- Holds an adjusting screw that pushes an alternator backward to tighten its belt. One works at each side.
- Datum: the top of a 2.5 mm steel deck, at the alternator's axis in its foremost position.
- The alternator's foot is a bar 24 mm high, with its front face 12 mm ahead of the datum. It slides back 38 mm from there.
- The screw is M6 × 55, lies parallel to the deck, and should meet the bar at half its height. A thin nut locks it from the front.
- The belt pulls with about 300 N in total. Allow 500 N on one screw while it is turned alone.
- Engine vibration, rain, grass.
- Quantity: 1,000 a year.

Half the bar's height puts the screw 12 mm above the deck. A small upright plate, welded to the deck along its foot, can hold it there.

The plate is 6 mm thick. That gives the M6 thread a full diameter of engagement, so no separate nut has to carry the push. At 500 N the foot sees 500 × 12 = 6 N m. On a section 20 mm wide and 6 mm thick, that is 6,000 / 120 = 50 N/mm².

It stands 22 mm high, with 10 mm of plate round the thread's axis and 6 mm radii on the top corners. It is welded along both faces, as the push on the screw tries to lift the rear edge of the foot. The rear fillet, 3 mm wide, needs room too, so the plate stands 4 mm ahead of the bar's foremost position, with 1 mm to spare at the weld. With the bar right back, the screw spans 38 + 4 mm, 6 mm of plate and 3 mm of nut: 51 of its 55 mm.

The blank is laser-cut from S235, drilled and tapped in a jig, tumbled, then welded and coated with the deck.

The part in CadQuery (millimetres):

```python
"""Jack lug. Stands on the deck, tapped M6 for a screw that pushes the alternator back against the belt.
The origin is the middle of its foot, not the alternator's axis; the screw runs along y."""

import cadquery as cq

LINK = 6
JACK_Z = 12
JACK_W = 20

result = (
    cq.Workplane("XY")
    .box(JACK_W, LINK, JACK_Z + JACK_W / 2, centered=(True, True, False))
    .edges("|Y and >Z")
    .fillet(6)
    .cut(cq.Workplane("XZ").center(0, JACK_Z).circle(3).extrude(LINK, both=True))
)
```
